The robot's wheels need a white trim cover that hides the hub and its screws. It has to come off by hand for a tyre change and go back on again. We fit 160 a year.

Measure outward along the axle from the tyre's middle. The cover sticks to a fastener pad, 40 mm across, whose outer face is at 39.5. Behind it lies a flat metal ring, 178 mm across, with its face at 26. Eight screw heads stand on the ring up to 30 and reach a radius of 81.5. The tyre's wall starts at a radius of 90.

The valve stem is 7.7 mm thick, stands 79.5 from the axis and reaches 45. A pump must fit onto it with the cover in place. Expect sun, grit, puddles and the odd scrape on a kerb.

A light shell is enough, because the pad carries it and only the odd scrape loads it. It is vacuum formed in 1.8 mm white ASA, which stands the sun, and a simple turned shape makes a cheap tool.

At 174 mm across, it ends 2 mm inside the metal ring's edge, clear of the tyre. The middle is flat, so that the pad gets full contact. From there a low dome of 270 mm radius falls about 7 mm to the edge. Over the screw heads it still clears them by 3 mm.

The skirt leans by 2.4° outside and 2.9° inside to leave the tool, and stops 0.3 mm short of the ring. The pad therefore seats before the rim touches.

A 12 mm notch is routed in from the edge at the valve. It leaves 2 mm on each side of the stem, which stands proud of the dome for the pump.

The part in CadQuery (millimetres):

```python
"""Wheel disc."""

import math
import cadquery as cq

DRAFT = 3  # degrees, reckoned over 6 mm of height; the skirt is taller, so it leans a little less
RIM_HALF = 22
RING_SHEET = 4
BOSS_D = 46
BOSS_Z = 37.5
VALVE_R = 79.5
DISC_D, DISC_WALL, DISC_NOTCH, DISC_PAD = 174, 1.8, 12, 2
DISC_FOOT, DISC_TOP = RIM_HALF + RING_SHEET + 0.3, BOSS_Z + DISC_PAD + DISC_WALL


def slope(degrees):
    return math.tan(math.radians(degrees))


def disc_body(wall=0.0, below=0.0):
    """The disc as a solid, or the room under it: a drafted skirt, a round shoulder, a low dome and a flat middle."""
    rim, foot, top, flat = DISC_D / 2 - wall, DISC_FOOT, DISC_TOP - wall, BOSS_D / 2 + 1
    dome, skirt = 270 - wall, 6
    edge = rim - skirt * slope(DRAFT)
    crest = lambda r: (r, top - dome + math.sqrt(dome ** 2 - (r - flat) ** 2))

    # the shoulder touches the skirt at start and the dome at end
    shoulder = 4 - wall
    heel = cq.Vector(rim + below * slope(DRAFT), foot - below)
    hub = cq.Vector(flat, top - dome)
    up = (cq.Vector(*crest(edge)) - heel).normalized()
    inward = cq.Vector(-up.y, up.x)
    reach = heel + inward * shoulder - hub
    along = -reach.dot(up) + math.sqrt(reach.dot(up) ** 2 - reach.dot(reach) + (dome - shoulder) ** 2)
    start = heel + up * along
    end = hub + (start + inward * shoulder - hub).normalized() * dome

    return (
        cq.Workplane("XZ")
        .moveTo(0, top)
        .lineTo(0, foot - below)
        .lineTo(heel.x, heel.y)
        .lineTo(start.x, start.y)
        .tangentArcPoint((end.x, end.y), relative=False)
        .threePointArc(crest((edge + flat) / 2), (flat, top))
        .close()
        .revolve(360, (0, 0, 0), (0, 1, 0))
    )


notch = (
    cq.Workplane("XY")
    .center(VALVE_R + 10, 0)
    .slot2D(20 + DISC_NOTCH, DISC_NOTCH)
    .extrude(DISC_TOP)
)

result = disc_body().cut(disc_body(DISC_WALL, 1)).cut(notch)
```
